In a cabinet whose front frame stands further inwards than its side, a block has to bring each hinge plate level with the frame. Datum: the middle between the plate's two screws, on the plane where the plate seats.

- Cabinet side: 18 mm behind the seat, 16 mm thick; fixings may enter it 13 mm at most.
- Frame: its rear face is 37 mm in front of the datum.
- Hinge plate: 46 high and 38 deep, centred on the datum. Its 3.5 mm screws sit 16 mm above and below and go 11 mm in.
- Worst load, with someone leaning on the open door: 215 N forwards, acting 12 mm off the seat, and 90 N down.
- The buyer fits it with a screwdriver.
- Four per cabinet, 12,000 a year.

The gap of 18 mm is a stock MDF thickness, so the block is cut from a strip and needs no planing.

The forward pull acts 30 mm off the cabinet's side and tries to lever the block away: 215 N x 30 mm is 6.45 Nm. A deep block resists this best. At 74 mm its front edge touches the frame, which also locates it, and lies 37 mm from the screws. They then feel about 175 N together, or 87 N each.

The height of 100 mm leaves room for these two screws outside the plate. They sit 36 mm above and below the middle, countersunk, and their 8 mm heads clear the plate by 9 mm. Between them are two pilots for the plate, 2.5 mm wide and 12 deep.

The part in CadQuery (millimetres):

```python
"""Hinge packer."""

import cadquery as cq

THICK = 18
PLATE_BACK = 37
PLATE_SCREWS = (-16, 16)
PACKER_H, PACKER_SCREWS = 100, (-36, 36)
CLEAR = 4.5
SINK = 8
SMALL_PILOT = 2.5
BLIND = 12

result = (
    cq.Workplane("XY")
    .box(THICK, 2 * PLATE_BACK, PACKER_H, centered=(False, True, True))
    .copyWorkplane(cq.Workplane("ZY"))
    .pushPoints([(z, 0) for z in PACKER_SCREWS])
    .cskHole(CLEAR, SINK, 90)
    .pushPoints([(z, 0) for z in PLATE_SCREWS])
    .hole(SMALL_PILOT, BLIND)
)
```
